A servo motor in a robot's forearm drives a 66-tooth wheel of module 2 through this part at 2.2:1, with 28 N·m at its peak and about 4,200 rpm, in grease. From the motor's flange, the shaft is Ø22 and 40 mm long with a 6 mm key from 11 to 33 and an M6 thread in its end; the wheel lies from 68 to 84 mm on an axis 96 mm away, two more wheels with the same teeth, Ø136, turn on that same axis from 24 to 62 mm, and the room ends at 88 mm. The part goes in with its motor through a Ø68 hole; 300 are needed a year.

The ratio asks for 30 teeth, which gives a tip diameter of 64 mm that passes the hole. The wheel starts 28 mm beyond the end of the motor's shaft, so the pinion is a long hub with its teeth at the far end. The other two wheels come within 96 − 68 = 28 mm of its axis. A Ø36 hub clears them by 10. The pinion's teeth reach 32 mm, so on the way in they must slide through the gaps of both wheels, which their equal module allows. This motor therefore goes in before those of the other two wheels, while each wheel can still be turned by hand until the teeth enter.

The teeth are 18 mm wide, 1 mm over the wheel on each side. Their force is 28 N·m / 0.03 m = 930 N. At 13 m/s they need hard, accurate flanks: 16MnCr5 is turned, hobbed, case hardened and honed.

The Ø22 bore is blind, so the keyway is slotted into a run-out groove at its end. One M6 screw, its head sunk in the toothed end, pulls the pinion onto the shaft.

CAD program (CadQuery, mm):

```python
"""Roll pinion. z runs from the motor toward the wheel; the motor's flange lies at z = -20."""

import math
import cadquery as cq

LEAD_IN = 0.5  # chamfer on turned edges


def polar(r, angle):
    return r * math.cos(math.radians(angle)), r * math.sin(math.radians(angle))


WRIST_MODULE, WRIST_PINION_TEETH = 2, 30
BULKHEAD_X = 68
WRIST_MOTOR_X = -20
BACKLASH = 0.05


def half_tooth(module, teeth, r, thinner):
    """Half the angle of an involute tooth at radius r, in degrees."""
    pitch_r, pressure = module * teeth / 2, math.radians(20)
    roll = math.acos(min(1, pitch_r * math.cos(pressure) / r))
    return math.degrees((math.pi / 2 - thinner) * module / (2 * pitch_r) + math.tan(pressure) - pressure - math.tan(roll) + roll)


def tooth_gaps(module, teeth, z0, z1):
    """The ring of gaps that the hob cuts; a tooth stands on +x."""
    root, tip = module * (teeth / 2 - 1.25), module * (teeth / 2 + 1)
    radii = [root + (tip - root) * k / 6 for k in range(7)]
    halves = [half_tooth(module, teeth, r, BACKLASH) for r in radii]
    ring = cq.Workplane("XY", origin=(0, 0, z0 - 0.01)).circle(tip + 2).moveTo(*polar(root, -halves[0]))
    for k in range(teeth):
        middle, following = 360 * k / teeth, 360 * (k + 1) / teeth
        rising, falling = ([polar(r, middle + way * half) for r, half in zip(radii, halves)] for way in (-1, 1))
        ring = (
            ring.spline(rising[1:], includeCurrent=True)
            .threePointArc(polar(tip + 0.05, middle), falling[-1])
            .spline(falling[-2::-1], includeCurrent=True)
            .threePointArc(polar(root, (middle + following) / 2), polar(root, following - halves[0]))
        )
    return ring.close().extrude(z1 - z0 + 0.02)


WRIST_SHAFT_D, WRIST_SHAFT_L, WRIST_KEY_WIDTH = 22, 40, 6
SPUR_Z0 = 47
PINION_Z0, PINION_Z1, PINION_HUB_R, PINION_SEAT_Z = WRIST_MOTOR_X + 7, BULKHEAD_X - 3, 18, 52
KEYWAY_TO, KEYWAY_Z1 = WRIST_SHAFT_D / 2 + 2.8, PINION_Z0 + 28
RELIEF_R, RELIEF_Z0, RELIEF_Z1 = 14.3, KEYWAY_Z1 - 1, KEYWAY_Z1 + 3  # the slotting tool runs out into it

bore_r = WRIST_SHAFT_D / 2
tip_r = WRIST_MODULE * (WRIST_PINION_TEETH / 2 + 1)
floor = WRIST_MOTOR_X + WRIST_SHAFT_L

profile = [
    (bore_r, PINION_Z0 + LEAD_IN),
    (bore_r + LEAD_IN, PINION_Z0),
    (PINION_HUB_R - LEAD_IN, PINION_Z0),
    (PINION_HUB_R, PINION_Z0 + LEAD_IN),
    (PINION_HUB_R, SPUR_Z0),
    (tip_r - LEAD_IN, SPUR_Z0),
    (tip_r, SPUR_Z0 + LEAD_IN),
    (tip_r, PINION_Z1 - LEAD_IN),
    (tip_r - LEAD_IN, PINION_Z1),
    (5.5, PINION_Z1),
    (5.5, PINION_SEAT_Z),
    (3.3, PINION_SEAT_Z),
    (3.3, floor),
    (bore_r, floor),
]

relief = cq.Workplane("XY", origin=(0, 0, RELIEF_Z0)).circle(RELIEF_R).extrude(RELIEF_Z1 - RELIEF_Z0)
keyway = cq.Workplane("XY", origin=(0, 0, PINION_Z0)).box(
    KEYWAY_TO, WRIST_KEY_WIDTH, KEYWAY_Z1 - PINION_Z0, centered=(False, True, False)
)

result = (
    cq.Workplane("XZ")
    .polyline(profile)
    .close()
    .revolve(360, (0, 0, 0), (0, 1, 0))
    .cut(relief)
    .cut(tooth_gaps(WRIST_MODULE, WRIST_PINION_TEETH, SPUR_Z0, PINION_Z1))
    .cut(keyway)
)
```
